A wheeled work table stands on two upright legs, 770 mm apart. This is the right one; 1,000 are needed a year.

Datum: centre of the leg's lower end, z up.

- Below, it is welded to a steel foot tube 45 mm wide that runs front to rear.
- A tube of 30 x 70 mm, the 70 front to rear, slides inside it to set the table's height. The bearer on that tube must come down to z 620 or lower.
- The tube is clamped from the left side by a plate 62 mm wide, front to rear. Its two M8 screws sit 16 mm before and behind the centre and travel with the tube from z 291 to z 421.
- A cross beam is bolted to the rear face with two M8 at z 159 and 213.
- Load: about 400 N downwards, and 28 N m of front-to-rear bending at the foot.
- Indoor use, visible.

The clamp's screws travel 130 mm with the inner tube, so the leg has to be open along its left side. A lipped channel does that: 35 x 75 mm outside, in 2 mm DC01 sheet. Inside it leaves 31 x 71 mm, which gives the 30 x 70 mm tube 1 mm of play in width and in depth.

The lips are 14 mm and leave a 47 mm opening. The M8 screws pass with 3.5 mm to spare at each side, and the clamp plate still covers 7.5 mm of each lip.

Strength is no issue. With a section modulus of about 7,300 mm³ for front-to-rear bending, 28 N m gives under 4 MPa.

Laser cutting and four bends need no tool of their own. The two 9 mm holes for the beam are cut in the flat. At 607 mm high, the leg lets the bearer come down below the 620 mm asked. It is powder coated after welding.

The model, in FreeCAD:

```python
"""Right leg."""

import FreeCAD as App
import Part
from FreeCAD import Vector

FRONT = Vector(0, -1, 0)
CLEAR = {2.5: 2.9, 3: 3.4, 4: 4.5, 5: 5.5, 6: 6.6, 8: 9}  # clearance holes


def row(count, pitch, middle=0):
    return [middle + (k - (count - 1) / 2) * pitch for k in range(count)]


FOOT_W = 45
FOOT_Z = 64
LEG_W = 35
LEG_D = 75
LEG_T = 2
LEG_R = 2
LEG_LIP = 14
LEG_H = 607
LEG_Z = FOOT_Z + FOOT_W
BEAM_Z = 295
BEAM_PITCH = 54


def rounded_bar(width, depth, height, radius):
    """An upright bar centred on the z axis, with its long edges rounded."""
    bar = Part.makeBox(width, depth, height, Vector(-width / 2, -depth / 2, 0))
    upright = [e for e in bar.Edges if e.BoundBox.ZLength > height / 2]
    return bar.makeFillet(radius, upright)


def holes(shape, points, way, d, depth):
    """Flat-ended holes from each point along a direction."""
    return shape.cut([Part.makeCylinder(d / 2, depth, p, way) for p in points])


def make_left_leg():
    """A lipped channel, open toward the other leg."""
    leg = rounded_bar(LEG_W, LEG_D, LEG_H, LEG_R + LEG_T)
    inside = rounded_bar(LEG_W - 2 * LEG_T, LEG_D - 2 * LEG_T, LEG_H, LEG_R)
    opening = Part.makeBox(LEG_W / 2, LEG_D - 2 * LEG_LIP, LEG_H,
                           Vector(0, LEG_LIP - LEG_D / 2, 0))
    leg = leg.cut(inside).cut(opening)
    return holes(leg, [Vector(0, LEG_D / 2, z - LEG_Z) for z in row(2, BEAM_PITCH, BEAM_Z)],
                 FRONT, CLEAR[8], LEG_T)


leg = make_left_leg().mirror(Vector(0, 0, 0), Vector(1, 0, 0))

result = leg
Part.show(result)
```
